For a shallow, wide drawer we need the left side of the box, 1,000 a year. Use the front lower corner as datum.

The box is 325 mm long inside, between a front and a back board each 12 mm thick. Both have a full-height tongue, 6 mm thick and 4.5 mm long, flush with their inner faces. The bottom panel is 6 mm thick, with its underside 10 mm up, and reaches 4 mm into the side.

A ball slide is screwed to the outer face, 50 mm up, at 37, 69, 165 and 325 mm back. Its 3.5 mm screws enter the wood by 8.3 mm and mustn't come through. The drawer holds 10 kg, half of it on this side.

The box travels in a space 125 mm high. The slides leave 802 mm for the whole box, and the cutlery should get as much of that as possible.

Every millimetre of side comes off the inside width, so I go as thin as the screws allow: 10 mm of mahogany, with 8 mm pilots that leave 2 mm inside. The side is 118 mm high, which leaves 7 mm in the travel space for clearance above and below. Its length is 325 mm plus two 12 mm boards, 349 mm.

Two upright grooves, 6.2 mm wide and 5 mm deep, take the tongues of front and back with 0.5 mm of room for glue. Half the thickness remains behind them, and 5.9 mm of wood beyond each groove keeps the end from breaking out.

The groove for the bottom is 6.2 mm wide and 4.5 mm deep. It runs right through, so the cutter needs no stops. With the bottom glued in, the box stays square.

The blank is sawn to length, grooved on the inside, and drilled on the outside. The grain runs front to back.

CAD program (FreeCAD, mm):

```python
"""Left drawer side. The inner face is x = 0, the middle of the box y = 0."""

import FreeCAD as App
import Part
from FreeCAD import Vector

FIT = 0.2
GLUE_ROOM = 0.5
SLIDE_SETBACK = 2  # behind the inset front, so that the slide's own buffer stops the drawer
MEMBER_HOLES = (35, 67, 163, 323)
BOX_IN_D = 325
BOX_H = 118
BOX_T = 12
SIDE_T = 10
BOX_GROOVE, BOTTOM_T, BOTTOM_Z, SLIDE_UP, SIDE_PILOT_DEPTH = 4.5, 6, 10, 50, 8
BOX_D = BOX_IN_D + 2 * BOX_T
SMALL_PILOT_D = 2.5
SIDES = (-1, 1)

side = -1

bottom_groove = Part.makeBox(
    2 * BOX_GROOVE, BOX_D, BOTTOM_T + FIT,
    Vector(-BOX_GROOVE, -BOX_D / 2, BOTTOM_Z - FIT / 2),
)

end_groove_w = BOX_T / 2 + FIT
end_grooves = [
    Part.makeBox(
        2 * (BOX_GROOVE + GLUE_ROOM), end_groove_w, BOX_H,
        Vector(-(BOX_GROOVE + GLUE_ROOM), s * (BOX_IN_D / 2 + BOX_T / 4) - end_groove_w / 2, 0),
    )
    for s in SIDES
]

pilots = [
    Part.makeCylinder(
        SMALL_PILOT_D / 2, SIDE_PILOT_DEPTH,
        Vector(side * SIDE_T, SLIDE_SETBACK + y - BOX_D / 2, SLIDE_UP),
        Vector(-side, 0, 0),
    )
    for y in MEMBER_HOLES
]

result = Part.makeBox(
    SIDE_T, BOX_D, BOX_H,
    Vector(side * SIDE_T / 2 - SIDE_T / 2, -BOX_D / 2, 0),
)
for tool in [bottom_groove] + end_grooves + pilots:
    result = result.cut(tool)
result = result.removeSplitter()

Part.show(result)
```
